Each of a lift's four lead screws is turned by one of these from a common ring gear. The screws are levelled one by one at assembly, so the gear must lock to its shaft at any angle.

Heights are from the gear's lower face.

- Ring gear: module 2, 78 teeth, 20° pressure angle, axis 96 mm away, teeth from 0 to 17.4 mm.
- Shaft: ground taper, nominally 17 mm at height 0, narrowing upward 1:10, ending at 12 mm.
- A lock nut's top lies 1 mm below the gear.
- A 24 mm washer, 4 mm thick, presses on top with 14 kN from an M6 screw. A fixed cover lies at 18 mm.
- The pocket wall is 28 mm from the axis.

Torque is 6.6 N m at rated load and 65 N m if one screw stalls alone. Speed is 100 rpm, with grease renewed yearly. We need 1,200 a year.

The 96 mm centre distance and 78-tooth ring leave 96 - 78 = 18 teeth at module 2. That makes the gear 40 mm across the tips, 8 mm clear of the wall.

A key would fix the angle, so the bore is a plain 1:10 taper, 17 mm at the lower face. Drawn up with 14 kN it holds 14 × 0.12 × 8.2 / (0.05 + 0.12) = 81 N m, more than the 65 N m stall.

The gear is 13 mm wide. It stands 1 mm above the shaft's end, so the washer pulls on the gear and not on the shaft, and the washer stays 1 mm under the cover.

At rated load the teeth see about 370 / (13 × 2 × 0.3) = 47 MPa. In a stall they see about 460, so the C45 is hardened after hobbing. The taper is ground last, to true it after hardening.

The model, in build123d:

```python
"""Screw gear. z = 0 is its lower face, at the wide end of the taper."""

from math import acos, cos, degrees, pi, radians, sin, tan
from build123d import *

MODULE, PRESSURE_ANGLE, BACKLASH = 2, 20, 0.08  # each wheel is thinned by the backlash
GEAR_TEETH = 18
EDGE, LEAD_IN = 0.5, 1  # chamfers at the bore's two mouths, and on the tooth tips at both faces
GEAR_W = 13
GEAR_TIP_D = MODULE * (GEAR_TEETH + 2)
TAPER_D = 17
TAPER = 1 / 10


def polar(r, angle):
    return r * cos(radians(angle)), r * sin(radians(angle))


def half_section(*points, plane=Plane.XZ):
    """The section of a round piece, as (radius, height) points."""
    with BuildSketch(plane) as section:
        Polygon(*points, align=None)
    return section.sketch


def taper_r(height, press=0):
    """The 1:10 taper of a screw gear, at a height above the gear's lower face."""
    return (TAPER_D + press - TAPER * height) / 2


def gear_outline(teeth, first_tooth=0):
    """Involute teeth with round roots."""
    pitch_r = MODULE * teeth / 2
    base_r, tip_r, root_r = pitch_r * cos(radians(PRESSURE_ANGLE)), pitch_r + MODULE, pitch_r - 1.25 * MODULE
    fillet_r = (0.5 if teeth < 30 else 0.3) * MODULE  # the hob leaves a fuller root on a small wheel
    foot_r = max(base_r, root_r + fillet_r)

    def involute(r):
        return tan(acos(base_r / r)) - acos(base_r / r)

    def half_angle(r):
        return degrees((pi * MODULE / 2 - BACKLASH) / 2 / pitch_r + involute(pitch_r) - involute(r))

    radii = [foot_r + (tip_r - foot_r) * (k / 4) ** 1.5 for k in range(5)]
    foot, step = half_angle(foot_r), 360 / teeth
    root = foot + degrees(fillet_r / root_r)
    with BuildSketch() as outline:
        with BuildLine():
            for middle in (first_tooth + k * step for k in range(teeth)):
                for side in (-1, 1):
                    Spline([polar(r, middle + side * half_angle(r)) for r in radii])
                    if foot_r > root_r + fillet_r:
                        Line(polar(foot_r, middle + side * foot), polar(root_r + fillet_r, middle + side * foot))
                    TangentArc(polar(root_r + fillet_r, middle + side * foot), polar(root_r, middle + side * root), tangent=polar(-1, middle + side * foot))
                ThreePointArc([polar(tip_r, middle + side * half_angle(tip_r)) for side in (-1, 0, 1)])
                ThreePointArc([polar(root_r, middle + a) for a in (root, step / 2, step - root)])
        make_face()
    return outline.sketch


tip, wide, narrow = GEAR_TIP_D / 2, taper_r(EDGE), taper_r(GEAR_W - EDGE)
with BuildPart() as gear:
    revolve(half_section(
        (wide + EDGE, 0), (tip - LEAD_IN, 0), (tip, LEAD_IN), (tip, GEAR_W - LEAD_IN), (tip - LEAD_IN, GEAR_W),
        (narrow + EDGE, GEAR_W), (narrow, GEAR_W - EDGE), (wide, EDGE)), Axis.Z)
    extrude(gear_outline(GEAR_TEETH), 2 * GEAR_W, both=True, mode=Mode.INTERSECT)

result = gear.part
```
